- What it is for: the running surface of a skid-steered robot's wheel, on paving, grass and workshop floors with glass and swarf.
- Datum: the wheel's axis and the tyre's middle plane.
- Rolling diameter 300 mm: the drive's ratio is set for it.
- Steel rim: 224 mm across, 90 mm wide.
- A hard rubber layer already sits on the rim: 254 mm across, 56 mm wide, centred, edges rounded at 2 mm. The tyre must hold to this layer and to the bare rim beside it.
- A fender passes 172 mm above the axis.
- Loads: 630 N down and 630 N sideways at the ground, 74 N m of drive torque. The wheel is dragged sideways in every turn.
- Speed: 88 rpm. Rain, mud, sun.
- Quantity: 800 a year.

Glass and swarf rule out air, so the tyre is solid. Natural rubber resists tearing when the wheel is dragged sideways. Sun and ozone crack it when plain, so the mix needs carbon black and an antiozonant. It is moulded over the hard layer and vulcanised to it and to the rim. At 800 a year the mould pays.

It is 300 mm across and 90 mm wide, with 23 mm of rubber over the hard layer and 17 mm on each side of it. The tread falls away by 3.5 mm from a flat 36 mm wide in the middle, which eases the scrubbing of the edges in a turn.

Each half of the tread has 20 grooves, 4 mm deep at the inner end and up to 6 mm toward the shoulder, slanted by 10°, which run on down the side wall to give an edge on steps and in mud. Between them lie sipes for wet floors, 2.5 mm deep on the flat and 0.7 mm at their outer end, where the tread falls away. The halves are staggered by 4°, so the lugs do not land in pairs.

Groove flanks open by 21° and sipes by 30°, to leave a mould ring of ten segments. Each spans 36°, with two grooves of each half, parted midway between grooves: the grooves then lie at most 11° off the segment's pull, and the sipes 16°. In a ring of four, grooves would lie up to 38° off and hold the segment.

CAD program (CadQuery, mm):

```python
"""Tyre."""

import math
import cadquery as cq

TYRE_R = 150
TYRE_W = 90
TYRE_OUT = 245  # middle of the tread, from the robot's middle plane
CROWN, CROWN_FLAT, SHOULDER_W, SHOULDER_R = 3.5, 18, 5, 141
LUGS = 20
GROOVE_W, GROOVE_DEEP, GROOVE_START = 12, 4, 3  # its width is that at the shoulder, its depth that at the inner end
GROOVE_DRAFT, SIPE_DRAFT = 21, 30  # to leave a mould of ten segments
NOTCH_R, NOTCH_DEEP = 132, 2.5  # each groove runs on down the side wall
SIPE_L, SIPE_W, SIPE_DEEP, SIPE_AT = 22, 0.8, 2.5, 23  # its width is that at the floor
TREAD_SLANT = 10
TREAD_STAGGER = 4  # degrees between the two rows
TYRE_RIB_R = 104  # bottom of the groove between the rim's two dished halves; the hard layer fills it, not the tyre
TYRE_BASE_R, TYRE_BASE_W = 127, 56  # the hard layer under the tread
DISH_R, DISH_T, DISH_CORNER = 110, 2, 12
DISH_OUT = 259  # floor of the rim's outer dish, from the robot's middle plane

WHEEL_SEAM = DISH_OUT - DISH_T - TYRE_OUT  # where the two dishes meet, from the tyre's middle


def tyre_body():
    """The tyre without its tread. Origin: its middle; +z is the outer side."""
    w, bore, bend = TYRE_W / 2, DISH_R + DISH_T, DISH_CORNER + DISH_T
    seam, centre = WHEEL_SEAM, DISH_R - DISH_CORNER
    tip = bend - math.sqrt(bend ** 2 - (TYRE_RIB_R - centre) ** 2)
    crown_r = (CROWN ** 2 + (w - SHOULDER_W - CROWN_FLAT) ** 2) / (2 * CROWN)  # tangent to the flat of the tread
    return (
        cq.Workplane("XZ")
        .moveTo(bore, seam + bend)
        .lineTo(bore, w)
        .lineTo(SHOULDER_R, w)
        .lineTo(TYRE_R - CROWN, w - SHOULDER_W)
        .radiusArc((TYRE_R, CROWN_FLAT), crown_r)
        .lineTo(TYRE_R, -CROWN_FLAT)
        .radiusArc((TYRE_R - CROWN, SHOULDER_W - w), crown_r)
        .lineTo(SHOULDER_R, -w)
        .lineTo(bore, -w)
        .lineTo(bore, seam - bend)
        .radiusArc((TYRE_RIB_R, seam - tip), -bend)
        .lineTo(TYRE_RIB_R, seam + tip)
        .radiusArc((bore, seam + bend), -bend)
        .close()
        .revolve(360, (0, 0, 0), (0, 1, 0))
    )


def flared(width, draft, *radii):
    """The section across a slanted gap in the tread; it opens outward from the first radius, and runs straight in to the second."""
    top = TYRE_R + 3
    side = [(top, width / 2 + (top - radii[0]) * math.tan(math.radians(draft))), *[(r, width / 2) for r in radii]]
    return (
        cq.Workplane("XY", origin=(0, 0, SIPE_AT))
        .transformed(rotate=(TREAD_SLANT, 0, 0))
        .polyline(side + [(r, -y) for r, y in side[::-1]])
        .close()
    )


def tread_gaps():
    """The grooves and sipes of both rows."""
    w, floor = TYRE_W / 2, TYRE_R - GROOVE_DEEP
    groove = (
        cq.Workplane("XZ")
        .polyline([(floor, GROOVE_START), (TYRE_R + 1, GROOVE_START), (TYRE_R + 1, w + 1), (NOTCH_R, w + 1), (NOTCH_R, w - NOTCH_DEEP),
                   (SHOULDER_R - 3, w - NOTCH_DEEP), (floor - CROWN, w - SHOULDER_W - 2)])
        .close()
        .extrude(2 * GROOVE_W, both=True)
        .intersect(flared(GROOVE_W, GROOVE_DRAFT, floor - CROWN, NOTCH_R - 2).extrude(w, both=True))
    )
    sipe = flared(SIPE_W, SIPE_DRAFT, TYRE_R - SIPE_DEEP).extrude(SIPE_L / 2, both=True)
    pitch = 360 / LUGS
    return cq.Compound.makeCompound([
        gap.val().moved(
            cq.Location((0, 0, 0), (1, 0, 0), flip)
            * cq.Location((0, 0, 0), (0, 0, 1), k * pitch + shift + TREAD_STAGGER / 2)
        )
        for flip in (0, 180) for k in range(LUGS) for gap, shift in ((groove, 0), (sipe, pitch / 2))
    ])


def base_room():
    return (
        cq.Workplane("XY")
        .circle(TYRE_BASE_R)
        .extrude(TYRE_BASE_W / 2, both=True)
        .edges(">Z or <Z")
        .fillet(2)
    )


def make_tyre():
    """Tread and side walls, vulcanised onto the base."""
    return tyre_body().cut(base_room()).cut(tread_gaps())


result = make_tyre()
```
